Oil gathers on the flat floor of a helium separator whose ports are all in its head. Your part brings that oil up to the head; vessel pressure pushes it, and a 0.3 mm jet further on limits the flow.

From the underside of the head, measured downward:
- Socket in the 304 head: 6.4 mm bore, 5 mm deep, with a 4.5 mm passage above. Its axis is vertical, 45.2 mm from the vessel's.
- Floor: 220 mm down.
- Filter element's discs: 81 mm across, on the vessel's axis, 16 and 180 mm down.
- Vessel wall: 108.3 mm bore.

Nothing supports the lower end, and it must not strike the discs when the machine is jolted at 2.5 g in transport. Oil left under the mouth is lost to the pump, so keep it low. Yearly need: 150.

The jet sets the flow, so the tube only has to be wide enough not to matter and stiff enough to hang free. A 6.35 x 0.8 mm tube fits the socket with 0.05 mm of play and has a 4.75 mm bore, some 250 times the jet's area. It is 304, like the head to which it is welded.

Sawn to 222 mm, it ends 3 mm above the floor. The opening under its rim is π × 4.75 × 3 = 45 mm² against 18 mm² of bore, so oil enters freely, and about 3 × 9,200 mm³ = 28 cm³ stays behind.

Between tube and discs there is 45.2 − 3.2 − 40.5 = 1.5 mm. The socket's play alone would let the tube lean by 0.05 / 5, which is 1.8 mm at the lower disc, so a jig must hold it square to the head for welding, and it is set true to 0.5 mm at its mouth once cold. Full of oil, the 217 mm free length weighs about 28 g. At 2.5 g that is 0.7 N, which bends the tip by 0.7 × 217³ / (8 × 193,000 × 55) = 0.08 mm. How far the discs sway is to be tested.

The model, in CadQuery:

```python
"""Drain tube, as it hangs. z points up from the underside of the vessel's foot, 236 mm below the underside of the head."""

import cadquery as cq

THICK = 3.04
OIL_D, OIL_WALL = 6.35, 0.8  # for oil and small lines
VESSEL_L = 180
END_H = 28
VESSEL_TOP = THICK + VESSEL_L + 2 * END_H
HANG_Z = 2
DRAIN_FOOT = 19


def ring(od, inside, z0, z1):
    return (
        cq.Workplane("XY", origin=(0, 0, z0))
        .circle(od / 2)
        .circle(inside / 2)
        .extrude(z1 - z0)
    )


z0 = DRAIN_FOOT
z1 = VESSEL_TOP + HANG_Z

result = ring(OIL_D, OIL_D - 2 * OIL_WALL, z0, z1)
```
